A gearmotor that drives a cleaning robot's brush hangs behind a hollow beam, with its shaft parallel to it. It is to be held by a pair of identical brackets, back to back, so that the beam is gripped on both sides of the motor's face. That is 600 a year.

Zero is on the beam's rear face at mid-height, in the plane where the two brackets meet. The shaft's axis is 31 mm behind the face. The motor has a 50 mm square flange, a 25 mm spigot 5 mm high and four M4 threads on a 40 mm square; the threads go through its 6 mm flange, and its screws are 16 mm long. The beam is 60 mm high, with M5 threads 22.5 mm to either side of zero and 19 mm above and below.

The motor weighs 1.2 kg, centred some 80 mm from its flange, and reacts with 6 N m at peak. Spray reaches it.

An L of 3 mm 304, laser-cut and folded once, gives a leg for the motor and a foot for the beam. Two legs together make a 6 mm plate, stiff enough for a motor that hangs out to one side. One shape serves both, as the second is simply turned over.

The leg reaches 57 mm back from the beam and is 52 mm high, so it backs the whole 50 mm flange. A 25.2 mm hole centres the motor's 5 mm spigot within the double thickness. Four 4.5 mm holes let the M4 screws clamp both legs to the motor. The two nearer the beam lie too close to the fold to be lasered to size: their edges are 11 - 2.25 - 6 = 2.75 mm from the start of the bend, where two thicknesses, 6 mm, are usual, and folding can pull them oval. These two are therefore lasered as 3 mm pilots and drilled to 4.5 mm after folding, from the leg's flat back, where the foot is out of the drill's way. The model shows all four holes at their finished size.

The foot is 37 mm wide and has two 5.5 mm holes, 38 mm apart. The 6 N m reaction puts 6 / 0.038 = 158 N on the upper and lower screws, shared by the two feet, which M5 carries easily. Free corners are rounded to 5 mm. Stainless needs no coat in the spray.

The model, in build123d:

```python
"""Motor angle. Two meet back to back on z = 0; x points to the beam, whose rear face is x = 0, y is up, and z runs along the beam. COUNTER_Y is the shaft's place along x."""

from build123d import *

CLEAR = {3: 3.4, 4: 4.5, 5: 5.5, 6: 6.6, 8: 9}  # ISO 273 clearance holes
THIN_T = 3
FOOT_R = 5
ANGLE_FOOT = 37
ANGLE_LEG = 57
ANGLE_H = 52
ANGLE_SCREW_X = 22.5
ANGLE_SCREW_Z = 19
BRUSH_BOLTS = 40
BRUSH_PILOT = 25
COUNTER_Y = -31


def corners(width, height):
    return [(i * width / 2, j * height / 2) for j in (-1, 1) for i in (-1, 1)]


def shifted(points, dx, dy):
    return [(x + dx, y + dy) for x, y in points]


def strip(plane, path, thickness, radius):
    """Edge-on view of bent sheet, from the corners of its middle line."""
    with BuildSketch(plane) as edge_on:
        with BuildLine():
            FilletPolyline(*path, radius=radius + thickness / 2)
        trace(line_width=thickness)
    return edge_on.sketch


def rounds(plane, points, d):
    with BuildSketch(plane) as discs:
        with Locations(*points):
            Circle(d / 2)
    return discs.sketch


BRUSH_MOTOR_HOLES = shifted(corners(BRUSH_BOLTS, BRUSH_BOLTS), COUNTER_Y, 0)
ANGLE_HOLE = BRUSH_PILOT + 0.2

middle = THIN_T / 2
with BuildPart() as angle:
    extrude(strip(Plane.XZ, [(-ANGLE_LEG, middle), (-middle, middle), (-middle, ANGLE_FOOT)], THIN_T, THIN_T), ANGLE_H / 2, both=True)
    fillet(angle.edges().filter_by(Axis.X).group_by(Axis.Z)[-1] + angle.edges().filter_by(Axis.Z).group_by(Axis.X)[0], FOOT_R)
    extrude(rounds(Plane.XY, [(COUNTER_Y, 0)], ANGLE_HOLE), THIN_T, mode=Mode.SUBTRACT)
    extrude(rounds(Plane.XY, BRUSH_MOTOR_HOLES, CLEAR[4]), THIN_T, mode=Mode.SUBTRACT)  # finished size; the two nearer the fold are lasered at 3, and drilled after folding
    extrude(rounds(Plane.YZ, [(s * ANGLE_SCREW_Z, ANGLE_SCREW_X) for s in (-1, 1)], CLEAR[5]), -THIN_T, mode=Mode.SUBTRACT)

result = angle.part
```
